Four posts hold the load deck of a transport robot above its frame, with a lidar looking out between them. The faces they stand between are 77.2 mm apart. An M6 screw comes through each plate on the post's axis, reaching 11 mm into the top and 13 mm into the foot.

With 30 kg badly placed, one post takes 270 N downwards. Somebody bumping into the load pushes the deck sideways with about 200 N, shared by all four. The nearest posts are 147 mm from the lidar's axis, and whatever they hide the robot cannot see. A shiny surface would also confuse it. The deck comes off for service, so these screws are undone often. That makes 1,200 posts a year.

The lidar wants the posts thin, and the M6 threads need metal round them. A 12 mm bar serves both: it leaves 3 mm of wall, and hides 4.7 degrees at 147 mm.

Strength is no problem. A quarter of the sideways push, 50 N over 77 mm, gives 3.9 N m at one end. On the drilled section that is 24 MPa, even if the other end holds nothing.

Free-cutting steel is quick to turn at 1,200 a year, and its threads stand being undone often. Bright bar keeps its own outside diameter, so each post is only faced to 77.24 mm, chamfered 0.5 mm and tapped at both ends. The threads are 15 mm deep, at least 2 mm more than either screw reaches, so a screw always clamps before it bottoms. The posts are blackened against reflections.

The part in CadQuery (millimetres):

```python
"""Deck post."""

import cadquery as cq

PITCH = {3: 0.5, 4: 0.7, 5: 0.8, 6: 1}
WALL = 3
RIM_Z = 215
HEIGHT = 300
DECK_PLATE_T = 4.76
DECK_PLATE_Z = HEIGHT - WALL - DECK_PLATE_T
POST_D = 12
POST_L = DECK_PLATE_Z - RIM_Z


def tapped(body, face, d, depth):
    """Blind tapped hole in the middle of a face: the thread at its major diameter, and the tap drill three pitches deeper."""
    body = body.faces(face).workplane(origin=(0, 0, 0)).hole(d, depth)
    return body.faces(face).workplane(origin=(0, 0, 0)).hole(d - PITCH[d], depth + 3 * PITCH[d])


POST_THREAD = 15

post = cq.Workplane("XY").circle(POST_D / 2).extrude(POST_L).faces("<Z or >Z").edges().chamfer(0.5)
post = tapped(post, ">Z", 6, POST_THREAD)
post = tapped(post, "<Z", 6, POST_THREAD)

result = post
```
